Inside the control head of a pneumatic lifting tool, three valves and an air manifold, under 1 kg together, need one carrier that can be fitted out on the bench. Positions are x, y from the head's centre. The carrier sits on four 20 mm high spacers at (±133, ±30), held by M5 screws. The manifold has M4 threads at (28.5, 24) and (92.5, 24), one valve at (−102, −8) and (−58, −8), another at (62, −33) and (98, −33). All are 9 mm deep and face the carrier; the third valve hangs on the manifold. A bundle of tubes passes the centre through a snap bushing for a 25 mm hole in a 3 mm panel. The enclosure is 292 mm wide inside. Hose fittings keep the space above y = 53 and below y = −58. 40 a year, indoors.

Everything here is a flat pattern of holes with a light load, so the part is a laser-cut aluminium plate in 5052-H32, deburred, with no bends and no threads. The thickness is 3 mm, as the bushing wants; an M4 × 10 screw then still has 7 mm of thread in the valves.

The screws for valves and manifold go in from behind, where the 20 mm spacers leave room for their heads. The whole plate can therefore be fitted out and piped on the bench, then held in the head by four screws from the front.

The outline is 282 × 94 mm with 6 mm corners. The width puts the corner screws 8 mm from the edge and leaves 5 mm to each enclosure wall. The height ends at y = ±47, clear of the hose fittings above and below. Holes are 5.5 mm for M5 and 4.5 mm for M4, which takes up the tolerance between separately drilled parts.

The part in build123d (millimetres):

```python
"""Valve plate."""

import functools
import math
from typing import NamedTuple
from build123d import *

Z = (0, 0, 1)
SIDES = (-1, 1)
CLEAR = {4: 4.5, 5: 5.5, 6: 6.6, 8: 9, 10: 11, 12: 13.5}  # clearance hole by thread size


class Bore(NamedTuple):
    """A drilled hole; depth is that of its full diameter."""

    at: tuple
    along: tuple
    d: float
    depth: float
    tap: float = 0
    pitch: float = 0
    thread: float = 0  # length of the thread
    ream: bool = False
    sink: float = 0  # diameter of the countersink
    head: tuple = ()  # diameter and depth of the counterbore


def corners(x, y):
    return [(i * x, j * y) for i in SIDES for j in SIDES]


PANEL_WAY = 25
PANEL_W = 282
PANEL_H = 94
PANEL_T = 3
PANEL_R = 6
PANEL_SCREWS = corners(133, 30)
ELBOW_AXIS = 16.5
MANIFOLD_AT = (ELBOW_AXIS, 16)  # its lower left corner
MANIFOLD_MOUNTS = [(12, 8), (76, 8)]
INTERLOCK_AT = (-80, -8)
INTERLOCK_SCREW_PITCH = 44
ALARM_AT = (80, -33)
ALARM_SCREW_PITCH = 36


def outline(points):
    """A polygon in the plane of its sketch; a third number rounds that corner."""
    edges, ends = [], []
    for before, here, after in zip([points[-1], *points], points, [*points[1:], points[0]]):
        p = Vector(*here[:2])
        a, b = (Vector(*before[:2]) - p).normalized(), (Vector(*after[:2]) - p).normalized()
        r, half = (here[2] if len(here) > 2 else 0), math.radians(a.get_angle(b)) / 2
        ends.append((p + a * r / math.tan(half), p + b * r / math.tan(half)))
        if r:
            edges.append(Edge.make_three_point_arc(ends[-1][0], p + (a + b).normalized() * (r / math.sin(half) - r), ends[-1][1]))
    edges += [Edge.make_line(a[1], b[0]) for a, b in zip(ends, [*ends[1:], ends[0]]) if (a[1] - b[0]).length > 1e-6]
    face = Face(Wire(edges))
    return face if face.normal_at().Z > 0 else -face


def section(points):
    """The half section of a round piece, from (diameter, z) corners."""
    return Plane.XZ * outline([(p[0] / 2, *p[1:]) for p in points])


@functools.cache
def drill_body(b):
    """What drill, tap, counterbore and countersink take out, along z."""
    wide = b.tap or b.d
    points = [(0, 0)]
    if b.head:
        points += [(b.head[0], 0), b.head, (wide, b.head[1])]
    elif b.sink:
        points += [(b.sink, 0), (wide, (b.sink - wide) / 2)]
    else:
        points += [(wide, 0)]
    if b.tap:
        points += [(b.tap, b.thread), (b.d, b.thread)]
    if b.depth > b.thread:
        points += [(b.d, b.depth)]
    with BuildPart() as body:
        revolve(section([*points, (0, b.depth + 0.3 * b.d)]), Axis.Z)
    return body.part


def drill(bores):
    """Drills the holes into the piece that is being built."""
    add([Plane(b.at, z_dir=b.along) * drill_body(b._replace(at=(), along=())) for b in bores], mode=Mode.SUBTRACT)


PANEL_MOUNTS = [(MANIFOLD_AT[0] + x, MANIFOLD_AT[1] + y) for x, y in MANIFOLD_MOUNTS]
PANEL_MOUNTS += [(x + s * pitch / 2, y) for (x, y), pitch in ((INTERLOCK_AT, INTERLOCK_SCREW_PITCH), (ALARM_AT, ALARM_SCREW_PITCH)) for s in SIDES]
PANEL_HOLES = [(0, 0, PANEL_WAY), *[(*p, CLEAR[5]) for p in PANEL_SCREWS], *[(*p, CLEAR[4]) for p in PANEL_MOUNTS]]

with BuildPart() as plate:
    with BuildSketch():
        RectangleRounded(PANEL_W, PANEL_H, PANEL_R)
    extrude(amount=PANEL_T)
    drill([Bore((x, y, 0), Z, d, PANEL_T) for x, y, d in PANEL_HOLES])

result = plate.part
```
